Design the core of a 180 mm drive wheel for a warehouse robot; a polyurethane tread will be moulded on it, 50 mm wide and centred 13 mm inboard of the hub's face. The hub is a flange of 84 mm with a 39.96 mm pilot, 8 mm long, and six M8 threads on a 64 mm circle, and fitters must be able to take the wheel off from outside. Inboard, a fixed bearing housing of 84 mm diameter reaches to 14 mm from the hub's face; the wheel carries up to 5.4 kN and 171 N m on dry concrete, and 400 are needed a year.

The tread's middle lies inboard of the hub's face, so the core is a cup: a web at the outer end, and a rim that reaches back over the bearing housing. The rim's bore is 146 mm, which leaves 31 mm of air round the housing.

Cast iron bar suits this. It turns quickly, and with no casting pattern to pay for. The rim is 164 mm outside, leaving 8 mm for the tread, and 9 mm thick. Two grooves, 5 mm wide and 2 mm deep, let the tread key in, so that it can't creep sideways if the bond weakens. Under them 7 mm of iron is left.

The web is 12 mm thick, with a short cone where it meets the rim. A 40 mm bore centres it on the hub's pilot. Six countersunk M8 screws go in from outside and finish flush. At 171 N m each has 0.9 kN to hold, which the clamped faces carry by friction.

The model, in CadQuery:

```python
"""Wheel core. z = 0 is its inboard edge and z points outward, so the hub's face is at z = 38. WHEEL_OUT and HUB_FACE are measured from the robot's middle."""

import math
import cadquery as cq

CLEAR = {3: 3.4, 4: 4.5, 5: 5.5, 6: 6.6, 8: 9, 10: 11, 12: 13.5}
SINK = 2.24  # ISO 10642 head, in diameters


def circle(diameter, count, start=0):
    """Points evenly spaced on a pitch circle."""
    turns = [math.radians(start + 360 * k / count) for k in range(count)]
    return [(diameter / 2 * math.cos(a), diameter / 2 * math.sin(a)) for a in turns]


WHEEL_D, WHEEL_W, WHEEL_OUT = 180, 50, 312
TREAD = 8
TREAD_KEY, TREAD_KEYS = (5, 2), (10, 35)  # grooves in the iron rim that the tread keys into
HUB_FACE = 300
HUB_PILOT = 40
WHEEL_SCREWS = circle(64, 6)
RIM_D = WHEEL_D - 2 * TREAD
RIM_BORE = 146


def countersinks(body, points, size, z):
    """Holes for ISO 10642 screws in the face at z."""
    return (
        body.copyWorkplane(cq.Workplane("XY", origin=(0, 0, z)))
        .pushPoints(points)
        .cskHole(CLEAR[size], SINK * size, 90)
    )


def turned(profile):
    """Revolves (diameter, z) points about z."""
    return (
        cq.Workplane("XZ")
        .polyline([(d / 2, z) for d, z in profile])
        .close()
        .revolve(360, (0, 0, 0), (0, 1, 0))
    )


WHEEL_IN = WHEEL_OUT - WHEEL_W
WEB_AT = HUB_FACE - WHEEL_IN
WHEEL_INSIDE = [(RIM_BORE + 2, 0), (RIM_BORE, 1), (RIM_BORE, WEB_AT - 4), (RIM_BORE - 8, WEB_AT), (HUB_PILOT + 2, WEB_AT), (HUB_PILOT, WEB_AT + 1), (HUB_PILOT, WHEEL_W)]
KEY_ROOT = RIM_D - 2 * TREAD_KEY[1]
WHEEL_RIM = [(RIM_D, 0), *[point for z in TREAD_KEYS for point in ((RIM_D, z), (KEY_ROOT, z), (KEY_ROOT, z + TREAD_KEY[0]), (RIM_D, z + TREAD_KEY[0]))], (RIM_D, WHEEL_W)]

wheel = turned(WHEEL_RIM + WHEEL_INSIDE[::-1])
wheel = countersinks(wheel, WHEEL_SCREWS, 8, WHEEL_W)

result = wheel
```
